One side of a robot's wrist turns on a ball bearing of 70 x 90 x 10 mm, whose inner ring ends at about 76 mm diameter, where its seals begin, and a 12 mm shaft at up to 4,400 rpm passes through the middle. This piece holds both. Distances are from the wrist's centre along the shaft: the wrist has a 50 mm bore, a flat land at 42.5 mm and six M4 threads on a 60 mm circle; the shaft's two bearings, 28 x 8 mm, start at 31.5 and 58 mm, and between them, where the shaft thickens to 15 mm, belongs a 15 x 24 x 7 mm lip seal. A gear on the shaft takes up the bore to 30 mm, and its 18 mm hub reaches 31 mm. The radial load reaches 2 kN in a crash, and grease must stay in; 400 a year.

Everything here is round and must run true to one axis, so it is turned. I choose C45: steel grows with heat as the bearings do, so the fits hold, and only 2.75 mm of metal remain between the screw holes and the large bearing's seat.

Outside, a 49.97 mm pilot with an O-ring groove enters the wrist. The 70 mm journal follows, 10 mm long, and then a 75 mm lip. The six screws draw the piece against the wrist's land, and lip and land keep the inner ring in its place. The lip is kept to 75 mm so that it touches nothing but that ring.

Inside, the bearing near the gear fixes the shaft endwise: it rests against a shoulder at 39.5 mm, which takes the gear's outward thrust, and retaining compound in its seat holds it the other way. The outer one has 0.5 mm of room, so the two cannot jam each other. The seal's 24 mm seat lies behind the first bearing. A slimmer end, 40 mm across, reaches to 66 mm and holds the second.

CAD program (CadQuery, mm):

```python
"""Bearing cartridge."""

import math
import cadquery as cq

PILOT_PLAY = 0.03
K5, G7 = 0.01, 0.02  # a bearing is pressed on a journal so much over its size, and slips into a seat so much over its size
CLEARANCE = {3: 3.4, 4: 4.5, 5: 5.5, 6: 6.6, 8: 9, 10: 11, 12: 13.5, 16: 18}
WRIST_LAND_Y = 42.5
WRIST_BORE = 50
CARTRIDGE_PCD, CARTRIDGE_LIP, CARTRIDGE_END = 60, 56, 66
BEVEL_BACK = 31
SHIM_T = 0.5
SHAFT_COLLAR = 15
BEARINGS = {"6001": (12, 28, 8, 17.1), "6704": (20, 27, 4, 22.3), "6806": (30, 42, 7, 33.8), "6814": (70, 90, 10, 76.4)}  # bore, outside, width, inner ring
WRIST_SEAL = (SHAFT_COLLAR, 24, 7)
RING_GROOVE = {2: (1.5, 2.65), 3: (2.5, 4)}  # an O-ring's cord: depth and width of its groove


def chamfered(points):
    """A profile of (r, z) or (r, z, chamfer) as plain points."""
    out = []
    for before, p, after in zip(points[-1:] + points[:-1], points, points[1:] + points[:1]):
        out += [tuple(p[i] + (q[i] - p[i]) * p[2] / math.dist(p[:2], q[:2]) for i in (0, 1)) for q in (before, after)] if len(p) > 2 else [p]
    return out


SEAT_R, SUPPORT_JOURNAL, FLOAT = (BEARINGS["6001"][1] + G7) / 2, (BEARINGS["6814"][0] + K5) / 2, 0.5
GEAR_BEARING_Z, PULLEY_BEARING_Z = BEVEL_BACK + SHIM_T, CARTRIDGE_END - 8
THRUST_Z, WRIST_SEAL_Z = GEAR_BEARING_Z + 8, GEAR_BEARING_Z + 10 + WRIST_SEAL[2]
CARTRIDGE = [(SEAT_R, BEVEL_BACK, 0.3), ((WRIST_BORE - PILOT_PLAY) / 2, BEVEL_BACK, 0.5), ((WRIST_BORE - PILOT_PLAY) / 2, WRIST_LAND_Y), (SUPPORT_JOURNAL, WRIST_LAND_Y, 0.5), (SUPPORT_JOURNAL, WRIST_LAND_Y + 10), (37.5, WRIST_LAND_Y + 10),
             (37.5, CARTRIDGE_LIP, 0.5), (20, CARTRIDGE_LIP), (20, CARTRIDGE_END, 0.5), (SEAT_R, CARTRIDGE_END, 0.3), (SEAT_R, PULLEY_BEARING_Z - FLOAT), (10, PULLEY_BEARING_Z - FLOAT),
             (10, WRIST_SEAL_Z), (WRIST_SEAL[1] / 2, WRIST_SEAL_Z), (WRIST_SEAL[1] / 2, THRUST_Z, 0.5), (SEAT_R, THRUST_Z)]

body = cq.Workplane("XZ").polyline(chamfered(CARTRIDGE)).close().revolve(360, (0, 0), (0, 1))

# O-ring groove
depth, width = RING_GROOVE[2]
groove = (
    cq.Workplane("XY", origin=(0, 0, 36))
    .circle((WRIST_BORE + 1) / 2)
    .circle(WRIST_BORE / 2 - depth)
    .extrude(width / 2, both=True)
)

# screw holes
result = (
    body.cut(groove)
    .copyWorkplane(cq.Workplane("XY", origin=(0, 0, CARTRIDGE_LIP)))
    .polarArray(CARTRIDGE_PCD / 2, 0, 360, 6)
    .hole(CLEARANCE[4], CARTRIDGE_LIP - WRIST_LAND_Y + 1)
)
```
